Each upper door of our delivery robot hangs on an upright shaft that a lever turns through 100 degrees. Please design the shaft; left and right are the same.

Heights are from the deck's upper face, on the axis.
- Lower ball bearing, 8 mm bore: from -4 to +1. It locates the shaft up and down.
- Upper bearing, also 8 mm: from 231.5 to 236.5. The shaft must be free to slide in it.
- Lever hub: from -10.2 to -4.2, with a D bore of 8.03 mm whose flat is 3 mm from the axis. An M3 set screw opposite the flat fixes it on the shaft.
- Two door arms, bore 8.03, each 14 high, centred at 53.5 and 213.5. An M4 set screw in each presses from the side on which the lever has its flat.

The drive gives 2 N m at most, and the link pulls the lever with up to 260 N, at a height of -11. 8,000 a year.

Bearings and hubs set the 8 mm diameter; strength is no problem. At 2 N m the torsion is 20 MPa in the full section, and 47 MPa at the 6 mm floor of the clip groove. The link's pull adds more: 260 N, 9.5 mm below the middle of the lower bearing, bends the shaft with 115 MPa at that floor. Together they come to 141 MPa, and even the core of such steel yields above 300 MPa. The material is ground, hardened shaft steel, which fits the bearings as bought.

The shaft is 250.2 mm long. One groove just above the lower bearing takes a clip. Clip above and lever below hold the shaft at that bearing, and nothing fixes it at the upper one, so differences in frame height do not load the bearings.

Three flats, each 1 mm deep, all face the same way and are milled in one setting. The lowest is driven by the lever's D bore. The other two are 18 mm long for the 14 mm arms, so the arms can be set in height while their screws still land on a flat. Both ends are chamfered for the bearings.

The part in CadQuery (millimetres):

```python
"""Upper door shaft. z = 0 is its foot, 9.7 below the deck's upper face; the flats face +x."""

import cadquery as cq

SIDES = (1, -1)  # for the lever's lower and upper face
PLATE_T = 3
SHEET = 2
LOWER_DECK = 254
MIDDLE_DECK = 584.5
DECK_TOP = (LOWER_DECK + PLATE_T, MIDDLE_DECK + SHEET)
ARM_Z = ((292, 530), (640, 800))
ARM_H = 14

SHAFT_D, SHAFT_FLAT, BEARING = 8, 3, (16, 5, 18, 1)  # F688: outside, width, flange, its thickness
LEVER_T = 5
LEVER_Z = 579.3
LEVER_STEP = (11.2, 0.5)  # on both faces: only this can meet a bearing, and only its inner ring
EAR_Z = 822
LEVER_FACES = [LEVER_Z - s * (LEVER_T / 2 + LEVER_STEP[1]) for s in SIDES]
SHAFT_Z = ((LOWER_DECK - 3.5, DECK_TOP[1] + 2), (LEVER_FACES[0] + LEVER_STEP[1], EAR_Z + 5))
CLIP_T = 0.7
CLIP_Z = [(DECK_TOP[0] + BEARING[3], DECK_TOP[0] + BEARING[3] - BEARING[1] - CLIP_T), (DECK_TOP[1] + BEARING[3],)]
FLAT_Z = [[(z - ARM_H / 2 - 2, z + ARM_H / 2 + 2) for z in ARM_Z[level]] + [seat]
          for level, seat in enumerate(((LEVER_FACES[0], LEVER_FACES[0] + ARM_H + 4), (LEVER_FACES[0] - 1, LEVER_FACES[1])))]
SHAFT_GROOVE = (6, 0.8)  # DIN 6799 6


def grooved_shaft(d, start, end, grooves, floor, width):
    shaft = (
        cq.Workplane("XY", origin=(0, 0, start))
        .circle(d / 2)
        .extrude(end - start)
        .edges("%CIRCLE")
        .chamfer(0.5)
    )
    for z in grooves:
        shaft = shaft.cut(cq.Workplane("XY", origin=(0, 0, z)).circle(d).circle(floor / 2).extrude(width))
    return shaft


def groove_places(level):
    return [z + (CLIP_T - SHAFT_GROOVE[1]) / 2 for z in CLIP_Z[level]]


level = 1

foot, head = SHAFT_Z[level]
shaft = grooved_shaft(SHAFT_D, 0, head - foot, [z - foot for z in groove_places(level)], *SHAFT_GROOVE)
for a, b in FLAT_Z[level]:
    shaft = shaft.cut(
        cq.Workplane("XY", origin=(SHAFT_FLAT, 0, a - foot))
        .box(SHAFT_D - SHAFT_FLAT, 2 * SHAFT_D, b - a, centered=(False, True, False))
    )

result = shaft
```
